- Job: two of these together hang an underwater thruster in a round well, with its axis upright.
- Datum: the thruster's axis, at the level of the deck's underside.
- Thruster: a waist 68 mm across, from 0.3 mm above the datum to 25.3 mm below it, between shoulders 70 mm across.
- Deck: 20 mm plastic plate with a well of 166 mm round the axis. Four M6 bolts come down through it at x = ±99, y = ±13 mm.
- Load: 170 N of thrust, up or down, and 2.7 N·m of torque.
- Water for the propeller passes through the well, so at least 13,000 mm² of it must stay open.
- Environment: sea water, knocks, -20 °C in storage.
- Number: 40 a year.

The pair has to grip a round waist and still leave the well open. I rout each half from 25 mm HDPE sheet, which doesn't corrode and needs no tool at 40 a year.

HDPE sheet of this size can come some 0.8 mm too thick, and would then not enter the 25.6 mm waist, so I have it planed to 25 mm at most before routing. At 25 mm it fits the waist with 0.3 mm at each end, so the shoulders carry the thrust and the clamp only stops rotation. The bore is 68 mm with a 6 mm wall. The halves stand 2 mm apart, and one M6 screw through each arm, 48 mm from the axis, draws them together.

Each arm is only 7 mm wide but 25 mm high. Hub and arms cover about 6,400 of the well's 21,600 mm², which leaves some 15,000 open. Half the thrust, 85 N, acts 59 mm out from the hub on two arms of 729 mm³ each: 3.4 MPa, low for HDPE. Beyond the well's edge the arms widen into feet for the deck's bolts.

The part in CadQuery (millimetres):

```python
"""Spider half. z = 0 is its underside, 25 mm below the datum; its top, at z = 25, meets the deck."""

import math
import cadquery as cq

CLEAR = {2: 2.4, 3: 3.4, 4: 4.5, 5: 5.5, 6: 6.6, 8: 9}


def both(points):
    """A half outline on +x and its mirror image."""
    return [*points, *[(-p[0], *p[1:]) for p in reversed(points)]]


def pm(v, about=0):
    return about - v, about + v


SADDLE_T = 25
SADDLE_BORE = 68
SPIDER_ARM, SPIDER_WALL, SPIDER_SCREW, SPIDER_BOLT = 8, 6, 48, (99, 13)               # the heave thruster hangs in two slim halves, which leave 15,000 mm2 of its well open
SPIDER_OUTLINE = both([(110, 1, 1), (110, 24, 4), (88, 24, 4), (84, SPIDER_ARM, 6)])


def round_upright(body, x, y, radius):
    """Round the upright edge at x, y."""
    return body.edges(cq.selectors.NearestToPointSelector((x, y, SADDLE_T / 2))).fillet(radius)


r = SADDLE_BORE / 2 + SPIDER_WALL

# the arms, with their rounds
half = cq.Workplane("XY").polyline([p[:2] for p in SPIDER_OUTLINE]).close().extrude(SADDLE_T)
for x, y, radius in SPIDER_OUTLINE:
    half = round_upright(half, x, y, radius)

# the half ring around the thruster
low = SPIDER_OUTLINE[0][1]
end = math.sqrt(r**2 - low**2)
ring = cq.Workplane("XY").moveTo(end, low).threePointArc((0, r), (-end, low)).close().extrude(SADDLE_T)
half = half.union(ring)
for x in pm(math.sqrt(r**2 - SPIDER_ARM**2)):
    half = round_upright(half, x, SPIDER_ARM, 3.5)
half = half.cut(cq.Workplane("XY").circle(SADDLE_BORE / 2).extrude(SADDLE_T))

# bolts up into the deck, and screws across the arms
bolts = (
    cq.Workplane("XY")
    .pushPoints([(x, SPIDER_BOLT[1]) for x in pm(SPIDER_BOLT[0])])
    .circle(CLEAR[6] / 2)
    .extrude(SADDLE_T)
)
screws = (
    cq.Workplane("XZ", origin=(0, SPIDER_ARM, 0))
    .pushPoints([(x, SADDLE_T / 2) for x in pm(SPIDER_SCREW)])
    .circle(CLEAR[6] / 2)
    .extrude(SPIDER_ARM)
)

result = half.cut(bolts).cut(screws)
```
